- Holds a robot's rear door shut: the latch's cam turns up into it.
- Datum: midway between two M4 threads in a steel shelf, on the shelf's top face; y rearward, z up.
- Threads at x = ±30. The shelf ends at y = 8.
- A silencer stands on the shelf in front of the threads. Its feet, 2.5 mm thick, reach back to y = -8 from x = 31 to 50 on each side.
- Cam: an upright plate from y = 37.4 to 39.3. It turns about a y axis at x = 0, z = -15, its rounded corners reach 22.1 mm from that axis, and it swings 90 degrees to open.
- The door's position varies by 1.5 mm forward or back, and has to be taken up at assembly.
- A 100 N tug on the shut door pulls the cam rearward; assume all of it arrives here.
- Dry, dusty air indoors. 2,000 a year.

The tug lies in the plane of the shelf, so a flat plate takes it edge-on and needs no fold. It is laser-cut from 1.9 mm DC01 steel and zinc plated.

The plate runs from the two screws past the shelf's edge to the cam. A window of 50 × 2.7 mm receives it. That leaves 0.4 mm on each face of the cam. The length lets it swing: 15 mm above its axis the corners reach √(22.1² − 15²) = 16 mm to the side, and the window gives 25.

Behind the window a strip 4.7 mm wide takes the pull. As a beam with fixed ends it sees 100 × 50 / 8 = 625 N mm. On a section modulus of 1.9 × 4.7² / 6 = 7 mm³ that is about 90 MPa, below the steel's yield.

The screw holes are slots, 4.5 mm wide and drawn out by 3 mm along y, for 1.5 mm each way. The front edge lies at y = -6, because at y = -7 it would meet the silencer's feet at y = -8 after only 1 mm. Set 1.5 mm forward, it clears the feet by 0.5 mm, and 2.25 mm of steel is left in front of the slots.

The part in CadQuery (millimetres):

```python
"""Latch keeper. The brief's datum lies at (0, 116, 388) here; the axes point the same way."""

import cadquery as cq

T = 1.9
SHELF_TOP = 388
KEEPER_SCREW = (30, 116)
KEEPER_SET = 3
CAM_Y = 153.4
CAM_L = 22

x, y = KEEPER_SCREW

window = (
    cq.Workplane("XY", origin=(0, CAM_Y + T / 2, SHELF_TOP))
    .rect(2 * CAM_L + 6, T + 0.8)
    .extrude(T)
    .edges("|Z")
    .fillet(1)
)

result = (
    cq.Workplane("XY", origin=(0, 0, SHELF_TOP))
    .polyline([(x + 8, y - 6), (x + 2, CAM_Y + 7), (-x - 2, CAM_Y + 7), (-x - 8, y - 6)])  # set forward, it clears the silencer's feet
    .close()
    .extrude(T)
    .edges("|Z and <Y")
    .fillet(3)
    .edges("|Z and >Y")
    .fillet(4)
    .pushPoints([(x, y), (-x, y)])
    .slot2D(KEEPER_SET + 4.5, 4.5, 90)
    .cutBlind(T)
    .cut(window)
)
```
